This shaft carries the flywheel of a ball-throwing robot and takes its drive from a belt pulley.

- It turns at up to 5,700 rpm and passes on 2.4 N m.
- Bearings, wheels, disc and pulley all have hexagon bores: 12.73 mm across flats in the bearings, 12.85 in the rest.
- Datum: the outer end of the left bearing's inner ring. The right bearing's ring ends at 204 mm, and the pulley outside it at 218 mm.
- A washer-head M6 screw with 10 mm of thread at each end must clamp the whole stack.
- A ball pushes on the wheels near mid-span; allow 200 N.
- The stack is threaded on by hand.
- Indoor use; one a year.

The bores call for 12.7 mm hexagon bar, which drives every piece without keys. That leaves the material, the length and the ends.

With bearings about 195 mm apart, 200 N at the middle gives 9.8 N m. On a hexagon of this size that is about 46 MPa, and the shaft bends by less than 0.3 mm. Aluminium 7075-T6 yields at some ten times that stress, so steel isn't needed.

The length is 217.8 mm, 0.2 mm less than the stack. The screws' washers therefore bear on the bearing's ring and the pulley, and not on the shaft's ends.

Each end is tapped M6, 14 mm deep, which leaves room beyond the 10 mm thread. The corners are chamfered so that the hexagon finds its bores.

The bar is sawn, faced, drilled and tapped. Its flats stay as drawn.

The part in FreeCAD (millimetres):

```python
"""Flywheel shaft."""

import math
import FreeCAD as App
import Part
from FreeCAD import Vector

THICK = 3
HEX_L = 12.7
END_PLAY = 0.2
EDGE = 0.3  # the ends' chamfer at the middle of each flat; it runs deeper at the corners
PITCH = {4: 0.7, 5: 0.8, 6: 1, 8: 1.25}
END_TAP_DEPTH = 14
BEARING_FLANGE = 1.6
RING_PROUD = 0.4
RING_OUT = BEARING_FLANGE + RING_PROUD
PULLEY_W = 14

LANE_IN = 97
LANE_OUT = LANE_IN + THICK


def tap(shape, seat, direction, d, depth=END_TAP_DEPTH):
    """Blind tapped hole, drilled three pitches deeper than the thread."""
    core, deep = (d - PITCH[d]) / 2, depth + 3 * PITCH[d]
    thread = Part.makeCylinder(d / 2, depth, seat, direction)
    drill = Part.makeCylinder(core, deep - depth, seat + direction * depth, direction)
    point = Part.makeCone(core, 0, core / math.tan(math.radians(59)), seat + direction * deep, direction)
    return shape.cut(thread.multiFuse([drill, point]))


def make_hexagon(flats, z0, z1):
    radius = flats / math.sqrt(3)
    corners = [Vector(radius * math.cos(math.radians(60 * k)), radius * math.sin(math.radians(60 * k)), z0) for k in range(6)]
    return Part.Face(Part.makePolygon(corners + corners[:1])).extrude(Vector(0, 0, z1 - z0))


def hex_shaft(flats, length, tapped):
    """Its ends are chamfered over the corners, to find their bores."""
    up, down = Vector(0, 0, 1), Vector(0, 0, -1)
    tip = flats / 2 - EDGE
    shaft = make_hexagon(flats, 0, length)
    for seat, direction in ((Vector(0, 0, length), down), (Vector(0, 0, 0), up)):
        # a 45 degree cone that widens from this end
        shaft = shaft.common(Part.makeCone(tip, tip + length, length, seat, direction))
    for seat, direction in ((Vector(0, 0, length), down), (Vector(0, 0, 0), up)):
        shaft = tap(shaft, seat, direction, tapped)
    return shaft


def shaft_length(outer_face, pulleys=0):
    """Through two bearings and the pulleys outside them, a little short so that its screws clamp the stack."""
    return 2 * (outer_face + RING_OUT) + pulleys * PULLEY_W - END_PLAY


result = hex_shaft(HEX_L, shaft_length(LANE_OUT, 1), 6)
Part.show(result)
```
